At the back of each thigh of a walking robot, below the opening for a cable plug, a small bumper should take scuffs before the metal does. The thigh is a round aluminium sleeve, 87 mm in diameter, and its lower end is the datum. Two M3 threads lie 4 mm above that end, 7.5 mm either side of the middle of the back. The plug opening is 22 mm wide and its lower edge is 8 mm above the end; up to 2 mm of it may be covered. Below the end another part of the same diameter continues, fixed to the sleeve. When the knee folds to its stop, the calf's cover comes to 4.7 mm from the back of the sleeve, 9 mm above the end. Loads are only knocks and rubbing. It has to match the dark grey of the leg's other covers. 600 are needed a year.

A block this small doesn't repay a mould at 600 a year, so it is laser-sintered in PA12 and painted. Nylon takes knocks without chipping, and many fit in one build.

Its back is hollowed to the sleeve's 87 mm diameter, so it lies on the metal over its whole width and can't rock. It stands 4 mm proud in the middle, which leaves about 0.7 mm to the calf's cover when the knee is folded to its stop. The face is 26 mm wide and slopes away to 42 mm at the foot, so a passing edge slides off.

It is 10 mm high, from 1 mm below the sleeve's end to 9 mm above. It therefore bridges the joint to the part below and covers only 1 mm of the plug opening.

Two countersunk M3 screws hold it. The nylon is about 4.6 mm thick there, enough to sink the 1.9 mm heads flush and leave over 2.5 mm beneath them.

CAD program (build123d, mm):

```python
"""Thigh pad. The block at the back of the thigh, under the cable's plug.
The sleeve's axis is z, with z = 0 160 mm above its lower end; the back of the thigh faces -x."""

import math
from contextlib import contextmanager
from dataclasses import dataclass, replace
from build123d import *

X, Y, Z = Vector(1, 0, 0), Vector(0, 1, 0), Vector(0, 0, 1)
CUT = Mode.SUBTRACT
CLEARANCE = {2: 2.4, 2.5: 2.9, 3: 3.4, 4: 4.5, 5: 5.5}
HEADS = {  # diameter, height, key
    "ISO4762": {2: (3.8, 2, 1.5), 2.5: (4.5, 2.5, 2), 3: (5.5, 3, 2.5), 4: (7, 4, 3), 5: (8.5, 5, 4)},
    "ISO7380": {3: (5.7, 1.65, 2), 4: (7.6, 2.2, 2.5), 5: (9.5, 2.75, 3), 6: (10.5, 3.3, 4)},
    "ISO10642": {3: (6.72, 1.86, 2), 4: (8.96, 2.48, 2.5), 5: (11.2, 3.1, 3)},
}
CAP, BUTTON, SUNK = HEADS


def facing(at, way, x_dir=None):
    """A frame at a point, its z along way."""
    way = Vector(way).normalized()
    return Location(Plane(Vector(at), x_dir=x_dir or way.cross(Z if abs(way.Z) < 0.9 else Y), z_dir=way))


@dataclass(frozen=True)
class Screws:
    """Like screws of one joint. A seat's z points out of the head; grip is what lies between head and thread."""
    standard: str
    d: float
    length: float
    grip: float
    seats: list

    def at(self, place):
        return replace(self, seats=[place * seat for seat in self.seats])


THIGH_D = 87
THIGH_END = -160
THIGH_PAD, THIGH_PAD_Z = (26, 42, 10, 4), THIGH_END + 4  # wide at its face and at its foot, high, deep
THIGH_PAD_SCREWS = Screws(SUNK, 3, 8, 4.6, [facing((-THIGH_D / 2 - THIGH_PAD[3], y, THIGH_PAD_Z), -X) for y in (-7.5, 7.5)])


@contextmanager
def pad(axis, start, end, mode=Mode.ADD, draft=0):
    """Extrudes the sketch drawn in the block. Its coordinates are (y, z) along X, (x, z) along Y, and (x, y) along Z or a frame's z."""
    if isinstance(axis, Location):
        plane, way = Plane(axis).offset(start), Plane(axis).z_dir
    else:
        plane, way = Plane.YZ.offset(start) if axis.X else Plane.XZ.offset(-start) if axis.Y else Plane.XY.offset(start), axis
    with BuildSketch(plane) as sketch:
        yield sketch
    extrude(sketch.sketch, amount=abs(end - start), dir=way * (1 if end > start else -1), taper=draft, mode=mode)


def rounded_wire(corners, z=0):
    """A closed outline through corners (u, v) or (u, v, radius)."""
    points, turns = [Vector(c[0], c[1], z) for c in corners], []
    for k, (corner, p) in enumerate(zip(corners, points)):
        if len(corner) == 2:
            turns.append((p,))
            continue
        back, on = (points[k - 1] - p).normalized(), (points[(k + 1) % len(points)] - p).normalized()
        half, r = math.radians(back.get_angle(on)) / 2, corner[2]
        turns.append((p + back * (r / math.tan(half)), p + (back + on).normalized() * (r / math.sin(half) - r), p + on * (r / math.tan(half))))
    edges = []
    for turn, following in zip(turns, turns[1:] + turns[:1]):
        if len(turn) == 3:
            edges.append(Edge.make_three_point_arc(*turn))
        if (following[0] - turn[-1]).length > 1e-6:
            edges.append(Edge.make_line(turn[-1], following[0]))
    return Wire(edges)


def outline(corners, mode=Mode.ADD, grow=0):
    wire = rounded_wire(corners)
    add(Face(wire.offset_2d(grow) if grow else wire), mode=mode)


def disc(d, *centres, mode=Mode.ADD):
    with Locations(*(centres or [(0, 0)])):
        Circle(d / 2, mode=mode)


def turned(profile, *places, mode=Mode.ADD):
    """Revolves corners (diameter, z) or (diameter, z, chamfer) about z, at each place."""
    points, corners = [Vector(c[0] / 2, 0, c[1]) for c in profile], []
    for k, (corner, p) in enumerate(zip(profile, points)):
        corners += [p + (points[j % len(points)] - p).normalized() * corner[2] for j in (k - 1, k + 1)] if len(corner) == 3 else [p]
    solid = Solid.revolve(Face(Wire.make_polygon(corners)), 360, Axis.Z)
    add([solid.moved(place) for place in places or [Location()]], mode=mode)


def clear(screws, sunk=0, past=0):
    """Clearance holes, countersunk or counterbored for the heads."""
    hole, head, end = CLEARANCE[screws.d], HEADS[screws.standard][screws.d][0], -screws.grip - past
    if screws.standard == SUNK:
        mouth = [(0, sunk), (head + 2 * sunk, sunk), (hole, (hole - head) / 2)]
    else:
        mouth = [(0, sunk), (head + 0.5, sunk), (head + 0.5, 0), (hole, 0)] if sunk else [(0, 0), (hole, 0)]
    turned([*mouth, (hole, end), (0, end)], *screws.seats, mode=CUT)


wide, foot, high, deep = THIGH_PAD
face = -THIGH_D / 2 - deep
with BuildPart() as part:
    with pad(Z, THIGH_PAD_Z - high / 2, THIGH_PAD_Z + high / 2):
        outline([(0, foot / 2), (face + 8, foot / 2), (face, wide / 2, 2), (face, -wide / 2, 2), (face + 8, -foot / 2), (0, -foot / 2)])
        disc(THIGH_D, mode=CUT)
    clear(THIGH_PAD_SCREWS, past=1)

result = part.part
```
